The operator reads a rotary table's angle where this fixed pointer meets marks on the faceplate's rim. It is held by one M5 button-head screw, head 9.5 mm across, in the housing's front face, 82 mm from the spindle's axis. The rim has a 62.5 mm radius and turns. Its marks are 0.9 mm wide and start 3 mm in front of the housing face: the 2° marks end at 5.5 mm, the 10° marks at 7.5 mm and the zero mark at 10 mm. Between screw and rim, a ring of 72.5 mm radius stands 2 mm proud of the housing. Coolant and chips hit it all day, and 1,000 are needed a year.

Coolant rules out plain steel, and the shape is a flat strip with a step in it, so it is laser-cut from 1.5 mm stainless 304 and bent twice.

The foot is 11 mm wide with a 5.5 mm hole and ends 8 mm inward of the screw, 1.5 mm short of the proud ring. The screw's head just clears the bend. A 6 mm crank then carries the arm 4 mm above the ring.

The arm reaches 18.5 mm in from the screw, which leaves 1 mm to the rim. Its tip lies 6 to 7.5 mm in front of the housing, just past the ends of the 2° marks and over the longer ones. It tapers over 6 mm to a land 0.6 mm wide, narrower than a mark, so the eye can centre it.

The part in CadQuery (millimetres):

```python
"""Pointer. Origin: the screw's axis at the housing's front face; X points away from the spindle, Z away from the housing."""

import cadquery as cq

M5_CLEAR = 5.5
POINTER_W = 11
POINTER_T = 1.5
POINTER_TIP = 6
POINTER_LAND = 0.6
POINTER_PATH = [(5.5, 0), (-8, 0), (-8, 6), (-18.5, 6)]

(end, bottom), (bend, _), _, (tip, top) = POINTER_PATH
inner = POINTER_T  # bend radii
outer = inner + POINTER_T

# Section of the sheet, which lies to the right of the path
sheet = (
    cq.Workplane("XZ")
    .moveTo(end, bottom)
    .lineTo(bend + outer, bottom)
    .tangentArcPoint((-outer, outer))
    .lineTo(bend, top - inner)
    .tangentArcPoint((-inner, inner))
    .lineTo(tip, top)
    .lineTo(tip, top + POINTER_T)
    .lineTo(bend - inner, top + POINTER_T)
    .tangentArcPoint((outer, -outer))
    .lineTo(bend + POINTER_T, bottom + outer)
    .tangentArcPoint((inner, -inner))
    .lineTo(end, bottom + POINTER_T)
    .close()
    .extrude(POINTER_W, both=True)
)

outline = (
    cq.Workplane("XY")
    .moveTo(0, POINTER_W / 2)
    .lineTo(tip + POINTER_TIP, POINTER_W / 2)
    .lineTo(tip, POINTER_LAND / 2)
    .lineTo(tip, -POINTER_LAND / 2)
    .lineTo(tip + POINTER_TIP, -POINTER_W / 2)
    .lineTo(0, -POINTER_W / 2)
    .threePointArc((POINTER_W / 2, 0), (0, POINTER_W / 2))
    .close()
    .moveTo(0, 0)
    .circle(M5_CLEAR / 2)
    .extrude(POINTER_W)
)

result = sheet.intersect(outline, clean=True)
```
